- Holds the lamp, grating and circuit board of a motor's optical encoder in line with its disc. Datum: the flat face it stands on, and the shaft's axis.
- Two 2 mm dowels, 23.3 mm from the axis at +60° and −60°, centre it. Three M2.5 screws on the same circle at 0°, 120° and 240°.
- Glass disc: 34 mm across, its near face 5 mm above the datum. Its hub is 18 mm across from 3.5 mm up.
- Lamp: 4 mm across, 3 mm high, under the track at 14.5 mm radius, 270°. Two leads run outward, 2 mm apart.
- Grating: 5 x 5 x 0.5 mm, over the lamp, 0.5 mm from the disc.
- Board: underside 7.8 mm up, held by three 2.2 mm tapping screws on a 41 mm circle at 90°, 210° and 330°.
- Around 90 °C; 50,000 a year.

Lamp, grating and board must keep their places at 90 °C, and the shape is all small pockets and posts. A moulding in PPS-GF40 stays stiff at that heat and needs no machining. It parts on its flat underside.

The plate is 53 mm across and 1.8 mm thick, with a 20 mm hole for the hub. One dowel has a round hole of 2.05 mm. The other has a slot in line with it, so small errors in the dowels' spacing don't jam the part.

The lamp sits in a square tower, 7.2 mm wide. A 0.4 mm deep pocket on top places the grating, whose upper face comes to 4.5 mm. A cut toward the rim lets the leads out.

Three 5 mm posts rise to the board. They stand 1 mm outside the disc's edge, and their 1.7 mm holes take the tapping screws directly.

The model, in CadQuery:

```python
"""Encoder base."""

import math
import cadquery as cq

DRAFT = 1
LONG_DRAFT = 0.5
DOWEL_HOLE = 2.05
BASE_PCD = 46.6
DOWEL_ANGLE = 60
SHIELD_D = 53
BASE_HOLE = 20
BASE_T = 1.8
POST_PCD, POST_ANGLE, POST_D, POST_H, POST_HOLE = 41, 90, 5, 7.8, 1.7
TRACK_R, LAMP_ANGLE, TOWER_W, TOWER_H = 14.5, 270, 7.2, 4
LAMP_D = 4
LAMP_AT = 0.9
LAMP_LEAD_PITCH = 2
GRATING_W = 5
GRATING_PLAY = 0.1
GRATING_IN = 0.4
DOWEL_SLOT = 2.7
CLEAR = {2: 2.3, 2.5: 2.8, 3: 3.4}


def polar(r, angle):
    return r * math.cos(math.radians(angle)), r * math.sin(math.radians(angle))


def circle_of(pcd, count, start=0):
    return [polar(pcd / 2, start + k * 360 / count) for k in range(count)]


def drafted(sketch, z0, z1, draft, spots=((0, 0),)):
    """The sketch drawn from z0 to z1, narrowing on its way."""
    return (
        cq.Workplane("XY", origin=(0, 0, z0))
        .pushPoints(spots)
        .placeSketch(sketch)
        .extrude(z1 - z0, taper=draft)
    )


BASE_SCREWS = circle_of(BASE_PCD, 3)
POSTS = circle_of(POST_PCD, 3, POST_ANGLE)
DOWELS = [polar(BASE_PCD / 2, s * DOWEL_ANGLE) for s in (1, -1)]


def disc(d):
    return cq.Sketch().circle(d / 2)


def rounded(w, h, r):
    return cq.Sketch().rect(w, h).vertices().fillet(r)


def washer_plate(outside, hole, thickness, spots):
    return (
        cq.Workplane("XY")
        .circle(outside / 2)
        .circle(hole / 2)
        .pushPoints(spots)
        .circle(CLEAR[2.5] / 2)
        .extrude(thickness)
    )


def dowel_holes():
    """A hole for one dowel, and a slot in line with it for the other."""
    return (
        cq.Workplane("XY")
        .pushPoints([DOWELS[1]])
        .circle(DOWEL_HOLE / 2)
        .pushPoints([DOWELS[0]])
        .slot2D(DOWEL_SLOT, DOWEL_HOLE, 90)
        .extrude(BASE_T)
    )


LAMP_SPOT = polar(TRACK_R, LAMP_ANGLE)

grating_pocket = (
    cq.Workplane("XY", origin=(*LAMP_SPOT, TOWER_H))
    .rect(GRATING_W + GRATING_PLAY, GRATING_W + GRATING_PLAY)
    .extrude(GRATING_IN)
)
lead_slot = (
    cq.Workplane("XY", origin=(*polar(TRACK_R + TOWER_W / 2, LAMP_ANGLE), BASE_T))
    .rect(LAMP_LEAD_PITCH + 1, TOWER_W)
    .extrude(TOWER_H)
)

result = (
    washer_plate(SHIELD_D, BASE_HOLE, BASE_T, BASE_SCREWS)
    .union(drafted(disc(POST_D), BASE_T, POST_H, DRAFT, POSTS))  # the board's posts
    .cut(drafted(disc(POST_HOLE), POST_H, BASE_T - 0.5, LONG_DRAFT, POSTS))
    .cut(dowel_holes())
    # the lamp's tower, with the grating's pocket
    .union(drafted(rounded(TOWER_W, TOWER_W, 1), BASE_T, TOWER_H + GRATING_IN, DRAFT, [LAMP_SPOT]))
    .cut(drafted(disc(LAMP_D + 0.2), TOWER_H, LAMP_AT, DRAFT, [LAMP_SPOT]))
    .cut(grating_pocket)
    .cut(lead_slot)
)
```
